Round a spinning water-jet rotor we need a wall that keeps the spray in and guides a floating skirt. Heights are from the hull plate, diameters about the rotor's axis.

The wall hangs from an aluminium lid whose underside is at 117 mm. A round step on the lid, 367.6 mm across and 2 mm deep, centres it, and it is welded there. The skirt ring outside has a bore of 376 mm and should slide with 1 mm of gap all round. Its sponge seal is 5 mm high, centred at 36, and travels 4 mm down and 16 up. Inside, the rotor's arms sweep 361 mm. The outermost jets lean outward and pass 351 mm at a height of 26.

Vacuum is 0.1 bar; the inside sees water, grit and paint chips. Sixty a year.

The ring's bore and its gap fix the outside at 374 mm. The rotor's arms leave about 7 mm inside that, and a 3 mm wall uses less than half: its 368 mm bore slips over the lid's step and clears the arms by 3.5 mm. A vacuum of 0.1 bar hardly loads it.

The lower edge is at 26 mm. When the skirt is fully down, its seal still ends at 29.5, so it never runs off the wall; and the leaning jets pass 8.5 mm inside the edge. The upper edge reaches 119, over the step.

Turning such a ring from solid would waste nearly all the metal. A strip of 5052, which bends and welds well, is cut by laser, rolled and seam-welded. Rolling and welding leave it out of round, so it starts thicker and is milled round to 374 once it is in the lid. That keeps the skirt's gap even.

The part in CadQuery (millimetres):

```python
"""Shroud wall."""

import cadquery as cq

PLATE = 10
SHROUD_TOP = 127
WALL_D = 374
WALL_T = 3
WALL_LOW = 26
SHROUD_UNDER = SHROUD_TOP - PLATE
WALL_PILOT = 2

bore = WALL_D - 2 * WALL_T
z0 = WALL_LOW
z1 = SHROUD_UNDER + WALL_PILOT

result = (
    cq.Workplane("XY")
    .workplane(offset=z0)
    .circle(WALL_D / 2)
    .circle(bore / 2)
    .extrude(z1 - z0)
)
```
